A floor-standing junction box is folded from 2 mm sheet, 110 mm high outside, with inner bend radii of 2 mm and open seams at its four corners. Each corner needs something that backs the seam for welding and takes one M4 × 8 screw of the lid. The screw's axis lies 8 mm from the inner faces of both walls. The lid is also 2 mm thick and carries a 5 mm foam gasket, which should be squeezed to 3.5 mm on the walls' upper edges, no more. Indoor use, light loads, 72 a year.

A round bar of 16 mm touches both walls when its axis is 8 mm from each, and needs no turning to an angle. But it touches them 8 mm away from the corner, and stands 8 × √2 − 8 = 3.3 mm clear of the seam, so it doesn't back the weld. The post is therefore a sharp-edged 16 mm square, which lies flat against both walls with one edge in the corner, right behind the seam. Mild steel S235 welds readily to the sheet.

It stands on the box's floor. At 108 mm its shoulder is level with the walls' upper edges. Above that an 8 mm stop rises 3.5 mm, and the lid comes to rest on it. The gasket is then squeezed equally at every corner, however hard the screws are tightened.

The foot has a 2 mm chamfer on all four sides, so that it clears the sheet's bends whichever edge goes into the corner. The M4 thread is 9 mm deep, and the screw uses 6 mm of it. The stop is turned, and the thread drilled and tapped, on one axis from bright square bar. Only the foot's four chamfers are milled.

The model, in CadQuery:

```python
"""Corner post."""

import cadquery as cq

PITCH = {3: 0.5, 4: 0.7, 6: 1, 10: 1.5, 12: 1.75, 16: 2, 20: 2.5}
CORE = {3: 2.5, 4: 3.3, 6: 5, 10: 8.5, 12: 10.2, 16: 14, 20: 17.5}
RUN_OUT = 3  # pitches drilled past a blind thread
SHEET_T = 2
SHEET_R = 2
JUNCTION_H = 110
POST_W, POST_STOP, POST_THREAD = 16, (8, 3.5), 9  # square bars, welded into each corner: they back its seam and take the lid's screws
POST_L = JUNCTION_H - SHEET_T


def tapped(body, d, depth):
    """A blind thread, with the tap drill's run-out under it."""
    return body.cboreHole(CORE[d], d, depth, depth + RUN_OUT * PITCH[d])


post = (
    cq.Workplane("XY")
    .box(POST_W, POST_W, POST_L, centered=(True, True, False))
    .faces("<Z")
    .edges()
    .chamfer(SHEET_R)  # clears the sheet's bends
    .faces(">Z")
    .workplane()
    .circle(POST_STOP[0] / 2)
    .extrude(POST_STOP[1])
)
post = tapped(post.faces(">Z").workplane(), 4, POST_THREAD)

result = post
```
